This panel closes the left rear flank of a toy racer's cab with a smooth, curved surface. Measure outward from the body's middle plane, and rearward and upward from the lower hole of the cab pillar.

- It is held by two cross axle ends, 4.78 mm over the tips with 1.84 mm arms. They stand out from 20 to 27.9 mm, 8 mm up, at 24 and 40 mm to the rear. The beam behind them ends at 19.9 mm.
- The roof panel ends 3.6 mm to the rear, and the pillar 3.7 mm.
- The beams below reach 3.7 mm up.
- A strut's round head, 7.6 mm across, is centred 8 mm to the rear at height 0, from 28.2 to 35.8 mm out.
- The wing's posts begin 52 mm to the rear.
- A child may lift the whole toy by it: 5 N.
- Pushed on and pulled off by hand; 100,000 a year.

A smooth, curved flank calls for ABS, which shrinks little and takes on the finish of the cavity, here a fine matt texture. The skin is 1.4 mm thick and covers 41.7 x 23.4 mm. It swells to nearly 36 mm from the middle at its foot and leans in toward the roof.

Two bosses behind the skin take the axle ends. Each socket is 8 mm deep, with a flared mouth for easy entry, and only the last 2.7 mm grips. With two sockets 16 mm apart the panel can't turn.

Beyond each socket the core runs on as a slimmer cross to 14 mm deep. It tapers, so that it draws: from 4.6 mm over the tips with 1.8 mm arms to 4.5 mm with 1.7 mm arms. A core that ended 12 mm deep would leave 3.8 mm of solid ABS up to the outer face, against 1.4 mm around it, and the flank would show a sink mark there. The longer one leaves no more than 1.9 mm over its end and in the boss's wall, and about 2.3 mm where this wall runs into the skin between the cross's arms. The cavity gets a fine matt texture instead of a polish, to hide the faint marks that such walls still leave.

The front edge lies 0.7 mm behind the roof panel. The lower edge is at 4.3 mm over the beams, and steps up to 6.2 mm further forward, which leaves 2.4 mm over the strut's head.

A third boss has a 4.9 mm eye on the 8 mm grid, reached through a wider scoop from outside. All openings run across the vehicle, in the direction in which the mould opens, so they need no slides.

CAD program (CadQuery, mm):

```python
"""Left cab panel."""

import cadquery as cq

PITCH = 8
HOLE_D = 4.9
CROSS_D, CROSS_ARM, CROSS_LAND, CROSS_FLARE = 4.72, 1.88, 2.7, 0.15  # cross hole
CROSS_FREE = 4.86  # over its second pair of arms: only the tips of the first pair grip, so the wall springs oval as an axle goes in
LEAD_IN = 0.3


def turned(points):
    """A solid of revolution about z through (radius, z) points."""
    return cq.Workplane("XZ").polyline(points).close().revolve(360, (0, 0, 0), (0, 1, 0))


def cross_socket(deep=PITCH):
    """The room of a cross hole that enters at z = 0 and runs up z: a flared mouth leads to the straight land that grips."""
    mouth = max(deep - CROSS_LAND, 2 * LEAD_IN)
    land = CROSS_ARM / 2
    wide = land + CROSS_FLARE * (mouth + 0.1) / mouth
    room = cq.Workplane()
    for turn, d in ((0, CROSS_D), (90, CROSS_FREE)):
        arm = (
            cq.Workplane("YZ", origin=(-CROSS_D, 0, 0))
            .polyline([(-wide, -0.1), (wide, -0.1), (land, mouth), (land, deep), (-land, deep), (-land, mouth)])
            .close()
            .extrude(2 * CROSS_D)
            .rotate((0, 0, 0), (0, 0, 1), turn)
        )
        room = room.union(
            arm.intersect(turned([(0, -0.1), (CROSS_D / 2 + CROSS_FLARE, -0.1), (d / 2, mouth), (d / 2, deep), (0, deep)]))
        )
    return room


SKIN, SCOOP_R = 1.4, 3.9
PANEL_IN = 2.5 * PITCH + 0.1  # the panels begin outside the second layer from the middle one
CAB_PLAN = [(-4.3, 6.2), (-4.3, 27.7), (-29, 27.2), (-46, 9.5), (-46, 4.3), (-20.3, 4.3), (-19.3, 6.2)]
CAB_SECTION = [(3.5, 35.9), (17, 33.6), (28.5, 24.5)]  # height and distance from the middle
CAB_PINS, CAB_EYE = ((-3, 1), (-5, 1)), (-2, 3)
CAB_CORE_D, CAB_CORE_ARM, CAB_CORE_DEEP = 4.6, 1.8, 14  # the core beyond a socket, slimmer than the socket so that it draws


def plan(points, rounds):
    """A panel's outline, with the corners of these numbers rounded."""
    outline = cq.Sketch().polygon([*points, points[0]])
    for number, radius in rounds.items():
        corner = cq.selectors.NearestToPointSelector((*points[number], 0))
        outline = outline.vertices(corner).fillet(radius).reset()
    return outline


def cab_dome(down=0):
    """What lies inside a cab panel's skin, moved in by down."""
    low, middle, high = [(x - down * (1 + 0.5 * k * k / 4), z) for k, (z, x) in enumerate(CAB_SECTION)]
    return (
        cq.Workplane("XZ")
        .moveTo(*low)
        .threePointArc(middle, high)
        .lineTo(10, high[1])
        .lineTo(10, low[1])
        .close()
        .extrude(7 * PITCH)
    )


def cab_prism():
    outline = plan(CAB_PLAN, {0: 1, 1: 1.5, 2: 10, 3: 4, 4: 2.5, 5: 1})
    return cq.Workplane("YZ").placeSketch(outline).extrude(60)


def cab_core_room():
    """The room beyond a cab panel's socket: a slimmer cross that runs on nearly to the skin, against sink marks."""
    room = cq.Workplane()
    for turn in (0, 90):
        arm = (
            cq.Workplane("XY", origin=(0, 0, PITCH))
            .rect(CAB_CORE_D + 1, CAB_CORE_ARM)
            .extrude(CAB_CORE_DEEP - PITCH, taper=0.5)
        )
        room = room.union(arm.rotate((0, 0, 0), (0, 0, 1), turn))
    return room.intersect(
        turned([(0, PITCH), (CAB_CORE_D / 2, PITCH), (CAB_CORE_D / 2 - 0.05, CAB_CORE_DEEP), (0, CAB_CORE_DEEP)])
    )


def on_panel(i, j):
    """The place on the panel's inner side at this grid point, with z outward."""
    return cq.Location(cq.Plane(origin=(PANEL_IN, i * PITCH, j * PITCH), xDir=(0, 0, 1), normal=(1, 0, 0)))


def cab_eye_room():
    """The eye of a cab panel, and the scoop that leads to it."""
    eye = turned([(0, -1), (HOLE_D / 2, -1), (HOLE_D / 2 + 0.07, 5), (SCOOP_R, 5), (SCOOP_R + 0.2, 16), (0, 16)])
    return eye.val().moved(on_panel(*CAB_EYE))


def make_right_cab_panel():
    """On the body's grid: a curved sail with two cross sockets and an eye."""
    panel = cab_dome()  # its outer face is moulded with a fine matt texture
    panel = panel.cut(cab_dome(SKIN)).intersect(cab_prism())

    bosses = cq.Workplane()
    for i, j in (*CAB_PINS, CAB_EYE):
        r = SCOOP_R + 1.1 if (i, j) == CAB_EYE else 3.25
        boss = turned([(0, 0), (r, 0), (r + 0.3, 16), (0, 16)])
        bosses = bosses.union(boss.val().moved(on_panel(i, j)))
    panel = panel.union(bosses.intersect(cab_dome(SKIN / 2)).intersect(cab_prism()))

    for i, j in CAB_PINS:
        mouth = cq.Location((PANEL_IN, i * PITCH, j * PITCH), (0, 1, 0), 90)
        panel = panel.cut(cross_socket().val().moved(mouth)).cut(cab_core_room().val().moved(mouth))
    return panel.cut(cab_eye_room())


result = make_right_cab_panel().mirror("YZ")
```
